A transformer core is earthed through a metal tab at its upper front corner. The tab carries the earth wire's clamp. Datum: the fixing hole's axis at the tab's back face; y up, z out from the core.

- The core's edges are 10 mm above and 10 mm to the left. A plastic coil flange begins 10 mm to the right.
- A hard rivet, 6.2 to 6.3 mm over its straight knurl, is pressed through; its head is 9.5 mm across. A toothed washer of 11 mm diameter lies behind.
- The clamp is an M4 × 10 screw with a saddle 11.3 mm wide and 9 mm long, whose lips stand up to 5.1 mm either side of the screw.
- The screwdriver comes from above and in front, the 4 mm² wire from below and in front.
- Loads: 100 N along the screw, 60 N outward on the wire.
- Resistance to the core at most 0.1 Ω.
- 20,000 a year.

The driver and wire directions call for a sloping seat. The tab lies flat on the washer, then turns 52° outward, so the screw points up and forward and its end stays clear of the core.

Width is 11 mm, just enough for lips at ±5.1 mm, and stays clear of the coil flange. A plain 2 mm strip would give the M4 screw under three turns. A drawn collar makes the thread 3.7 mm long, or five turns.

The 100 N acts 13.2 mm from the tab's mid-plane at the washer's lower edge. The rivet head's upper edge, 10.25 mm away, holds against it with 129 N. Beside the 6.1 mm rivet hole this gives 129 × 6 / (5.5 × 2² / 6) = about 210 MPa. Soft sheet would be near yield; S355 has a margin of 1.7.

A progressive die makes the whole tab, including a small raised pip on the arm. Zinc plating keeps the contact faces clean; the 0.1 Ω is to be tested.

The model, in build123d:

```python
"""Earth tab."""

from math import cos, radians, sin
from build123d import *

UP = (Align.CENTER, Align.CENTER, Align.MIN)
DOWN = (Align.CENTER, Align.CENTER, Align.MAX)
CORE_HOLE = 6.1
TAB_W, TAB_T, TAB_TOP, TAB_KNEE, TAB_ARM, TAB_BEND, TAB_CORNER = 11, 2, 6, 7.5, 16.5, 52, 1
EARTH_D = 4
EARTH_AT = 12
COLLAR_H = 1.7
PIP_D, PIP_H, PIP_AT = 2, 0.5, 4.5


def bent(points, thickness, radius):
    """Section of a bent strip, from the corners of its middle line."""
    with BuildSketch() as section:
        with BuildLine():
            FilletPolyline(*points, radius=radius + thickness / 2)
        trace(line_width=thickness)
    return section.sketch


def on_arm(distance):
    """A place on the upper face of the earth tab's arm."""
    return Pos(0, -TAB_KNEE, TAB_T / 2) * Rot(-TAB_BEND, 0, 0) * Pos(0, -distance, TAB_T / 2)


def tab_line():
    tip = (-TAB_KNEE - TAB_ARM * cos(radians(TAB_BEND)), TAB_T / 2 + TAB_ARM * sin(radians(TAB_BEND)))
    return [tip, (-TAB_KNEE, TAB_T / 2), (TAB_TOP, TAB_T / 2)]


section = bent(tab_line(), TAB_T, TAB_T)
with BuildPart() as tab:
    with BuildSketch(Plane.YZ):
        add(section)
    extrude(amount=TAB_W / 2, both=True)
    ends = tab.faces().filter_by(GeomType.PLANE).sort_by(SortBy.AREA)[:2]
    fillet([e for face in ends for e in face.edges().sort_by(SortBy.LENGTH)[:2]], TAB_CORNER)
    Cylinder(CORE_HOLE / 2, TAB_T, align=UP, mode=Mode.SUBTRACT)
    with Locations(on_arm(EARTH_AT)):  # drawn collar, tapped M4
        Cylinder((EARTH_D + TAB_T) / 2, TAB_T + COLLAR_H, align=DOWN)
        Cylinder(EARTH_D / 2, TAB_T + COLLAR_H, align=DOWN, mode=Mode.SUBTRACT)
    with Locations(on_arm(PIP_AT)):
        Cylinder(PIP_D / 2, PIP_H, align=UP)
        with Locations((0, 0, -TAB_T)):
            Cylinder(PIP_D / 2, PIP_H, align=UP, mode=Mode.SUBTRACT)

result = tab.part
```
